- A rubbing strip that keeps a dozer's track chain in line under its middle rollers.
- Datum: the track's centre plane, at the height of the chain's pins.
- The pins are 24 mm in diameter and end 65 from the centre plane. Leave 8 free in normal running.
- It is held on a 10 mm guard plate whose inner face is 103 from the centre plane; the plate is 637 long.
- Roller units, 204 wide, drop out downward between the two guard plates, so the strip must come off from the chain's side.
- Side push: up to 11 kN, when the machine stands across a 25-degree slope.
- Links arrive from both ends. Mud and rock grit.
- 80 a year.

Pin ends will grind along this face in grit, so it is 450 HB wear steel, cut from 25 mm plate and drilled.

From the guard plate at 103 mm to the wanted face at 73 mm makes it 30 mm thick. Its 25 mm height covers nearly the whole end of a pin. At both ends the face falls back 12 mm over 50 mm, so a link that arrives out of line is led in and does not strike a corner.

With both strips in place only 146 mm is free, and a 204 mm roller unit cannot pass. Five countersunk M8 screws, 120 mm apart, therefore go in from the face into threads in the guard plate. The side push presses the strip against the plate, so the screws carry little of it.

The screws' sockets are about 3.5 mm deep. The heads wear down with the face, so the strip should be changed once 1 mm has worn away. That leaves the key 2.5 mm, about as much as it has in an M8 button head; with less it may slip, and the strip will not come off.

The part in FreeCAD (millimetres):

```python
"""Guard strip."""

import FreeCAD as App
import Part
from FreeCAD import Vector

CLEAR = {3: 3.4, 5: 5.5, 6: 6.6, 8: 9, 10: 11, 12: 13.5, 16: 17.5, 20: 22}  # ISO 273 holes
SUNK_HEAD = {5: 11.2, 8: 17.92, 10: 22.4, 16: 30}  # ISO 10642; M16 is DIN 7991
FRAME_T = 10
GUARD_V = 108
STRIP_V = 73
STRIP_TAPER = (50, 12)
GUARD_STRIP = (630, GUARD_V - FRAME_T / 2 - STRIP_V, 25)
GUARD_STRIP_SCREWS = [120 * k for k in range(-2, 3)]

RIGHT = Vector(0, 1, 0)


def drill(part, places, d, depth):
    """Holes that go down from each place."""
    return part.cut([Part.makeCylinder(d / 2, depth, p - RIGHT * depth, RIGHT) for p in places])


def countersink(part, places, m, depth):
    hole = CLEAR[m]
    part = drill(part, places, hole, depth)
    sink = (SUNK_HEAD[m] - hole) / 2
    return part.cut([Part.makeCone(hole / 2, SUNK_HEAD[m] / 2, sink, p - RIGHT * sink, RIGHT) for p in places])


def wear_strip(length, width, high):
    """Its back lies on y = 0, and its face looks along y."""
    half, (run, drop) = length / 2, STRIP_TAPER
    corners = [(-half, 0), (half, 0), (half, width - drop), (half - run, width), (run - half, width), (-half, width - drop)]
    points = [Vector(x, y, -high / 2) for x, y in corners]
    return Part.Face(Part.makePolygon(points + points[:1])).extrude(Vector(0, 0, high))


GUARD_STRIP_SEATS = [Vector(x, GUARD_STRIP[1], 0) for x in GUARD_STRIP_SCREWS]


def make_guard_strip():
    """It comes off to let the rollers out. The origin, in the middle of its back, lies 103 from the track's centre plane and 2 above the pins' height."""
    part = wear_strip(*GUARD_STRIP)
    return countersink(part, GUARD_STRIP_SEATS, 8, GUARD_STRIP[1])


result = make_guard_strip()
Part.show(result)
```
